This piece holds at least 500 ml of paint on top of a spray gun, leaning back 30°. Heights run up its axis from the rim of the gun's paint inlet, on which it must seal; the rim is 14 mm across with a 9 mm mouth. A brass nut joins the two: its knurled 19.6 mm shank runs from −6 to 2.5 mm, with a groove 18.2 mm across at −3.8 mm, and inside it a 14.5 mm recess, 1.2 mm high, lies over the rim below an 11 mm hole. A strainer, 8.6 mm across, is pulled out upward through the piece. The lid closes at 127.5 mm with a 20° conical lip, 93.8 mm across there; its skirt reaches down to 113 mm, is 99.5 mm wide inside and has a thread of 4 mm lead, 1 mm high. Paint weighs up to 0.8 kg, and solvent is used for washing. 50,000 a year.

PP resists paint and solvent, weighs little and can be moulded straight round the brass nut. The plastic grips the nut's knurl, which keeps the cup from turning on it, fills its groove, and runs on through its hole to form a ring, 1.2 mm thick, that seals on the inlet's rim. Cup, joint and seal are thus one moulding.

Most walls are about 1.6 mm and cool evenly. The neck round the nut reaches 2.7 mm and the rim 2.4 mm, or 3.3 mm through its thread; these may sink a little, so the mouth's sealing cone must be checked on the first mouldings. The bore widens from 86 to 89 mm so that the core draws out, and the bottom is a cone with large radii that lets paint run to the outlet. The outlet is 9 mm, which lets the strainer through. To the brim the cup holds about 630 ml upright. Leaning 30° and open, it spills above about 460 ml, so 500 ml must be filled in with the cup upright, and the lid closed before it leans.

The rim steps out to 97 mm and carries two turns of a 1 mm high thread, which split slides form. Inside, its mouth is a cone that matches the lid's lip, so that screwing the lid down centres and seals it.

CAD program (FreeCAD, mm):

```python
"""Cup. The paint inlet's rim, from which the brief's heights run, is at z = 18.5. The nut's knurl is drawn plain."""

import FreeCAD as App
import Part
from FreeCAD import Vector
from math import cos, pi, radians, sin, tan

M16_CORE = 14.5


def groove(d, root, z, width):
    """Profile of a square groove that is centred at z."""
    return [(d, z - width / 2), (root, z - width / 2), (root, z + width / 2), (d, z + width / 2)]


DRAFT = 1.5
INLET_TOP = 18.5
NUT_Z = 8
NUT_TOP = 21
NUT_AF = 20
NUT_D = 19.6
NECK_Z = 12.5
COLLAR_Z = 132
RIM_D = 97
LID_Z = 131.5
CUP_HOLE = 9
NUT_HOLE = 11
CUP_SEAL_TOP = INLET_TOP + 1.2
CUP_NUT = [(NUT_AF, NUT_Z), (22.4, 8.7), (22.4, NECK_Z), (NUT_D, NECK_Z), *groove(NUT_D, 18.2, 14.7, 1.5), (NUT_D, NUT_TOP)]
CUP_NUT_IN = [(M16_CORE, INLET_TOP), (M16_CORE, CUP_SEAL_TOP), (NUT_HOLE, CUP_SEAL_TOP), (NUT_HOLE, NUT_TOP)]
RIM_Z = 146
LIP_Z = 143
CUP_MOUTH = 93.8
LIP_TAPER = 2 * tan(radians(10))
LID_LEAD, LID_TURNS, LID_THREAD_Z, LID_THREAD_HEIGHT, CREST, FLANK_SLOPE = 4, 2, 135.5, 1, 0.8, 0.5


def drafted(d, z, *radius):
    """A corner of the threaded wall, which is d across at the lid's edge."""
    return d - 2 * (z - LID_Z) * tan(radians(DRAFT)), z, *radius


def lip_cone(z, *radius):
    return CUP_MOUTH + (z - RIM_Z) * LIP_TAPER, z, *radius


CUP_OUT = [(23.4, NECK_Z, 0.5), (24.4, 26, 22), (89.6, 52, 27), (92.4, COLLAR_Z, 1), drafted(RIM_D, COLLAR_Z, 1),
           drafted(RIM_D, RIM_Z)]
CUP_IN = [(CUP_HOLE, INLET_TOP), (CUP_HOLE + 0.1, NUT_TOP + 1.2, 0.8), (21.5, 23, 0.6), (26.5, 28.9, 18), (86.3, 52.8, 25.4),
          (89.2, 133.6, 0.7), (92.1, 133.6, 0.7), lip_cone(LIP_Z - 1.5), lip_cone(RIM_Z)]


def outline(corners):
    """A face through corners (u, v) or (u, v, radius), the last of which is sharp."""
    points = [Vector(corner[0], 0, corner[1]) for corner in corners]
    edges = []
    last = points[-1]
    for i, corner in enumerate(corners):
        point = points[i]
        if len(corner) == 2:
            edges.append(Part.LineSegment(last, point).toShape())
            last = point
            continue
        radius = corner[2]
        back = (points[i - 1] - point).normalize()
        ahead = (points[(i + 1) % len(points)] - point).normalize()
        half = back.getAngle(ahead) / 2
        start = point + back * (radius / tan(half))
        end = point + ahead * (radius / tan(half))
        middle = point + (back + ahead).normalize() * (radius / sin(half) - radius)
        edges.append(Part.LineSegment(last, start).toShape())
        edges.append(Part.Arc(start, middle, end).toShape())
        last = end
    return Part.Face(Part.Wire(edges))


def spin(profile):
    """Revolves what lies between a profile and the Z axis."""
    corners = [(0, profile[0][1]), *[(d / 2, *rest) for d, *rest in profile], (0, profile[-1][1])]
    return outline(corners).revolve(Vector(0, 0, 0), Vector(0, 0, 1), 360)


def lid_thread(wall_d, z):
    """The moulded trapezoidal thread, standing out of a wall."""
    root, crest = (drafted(wall_d, z)[0] / 2 + height for height in (-0.2, LID_THREAD_HEIGHT))
    foot = CREST / 2 + FLANK_SLOPE * (crest - root)
    rise = LID_TURNS * LID_LEAD
    cone = Part.makeCone(root, root - rise * tan(radians(DRAFT)), rise, Vector(0, 0, z))
    # the helix's height is measured along the drafted wall
    length = rise / cos(radians(DRAFT))
    line = Part.Geom2d.Line2dSegment(
        App.Base.Vector2d(0, 0), App.Base.Vector2d(2 * pi * length / LID_LEAD, length)
    )
    helix = Part.Wire([line.toShape(cone.Faces[0].Surface)])
    profile = Part.makePolygon([
        Vector(root, 0, z - foot),
        Vector(crest, 0, z - CREST / 2),
        Vector(crest, 0, z + CREST / 2),
        Vector(root, 0, z + foot),
        Vector(root, 0, z - foot),
    ])
    return helix.makePipeShell([profile], True, True)


cup = (
    spin(CUP_OUT)
    .cut(spin(CUP_NUT))
    .fuse(spin(CUP_NUT_IN))
    .cut(spin(CUP_IN))
    .removeSplitter()
    .fuse(lid_thread(RIM_D, LID_THREAD_Z))
)

result = cup
Part.show(result)
```
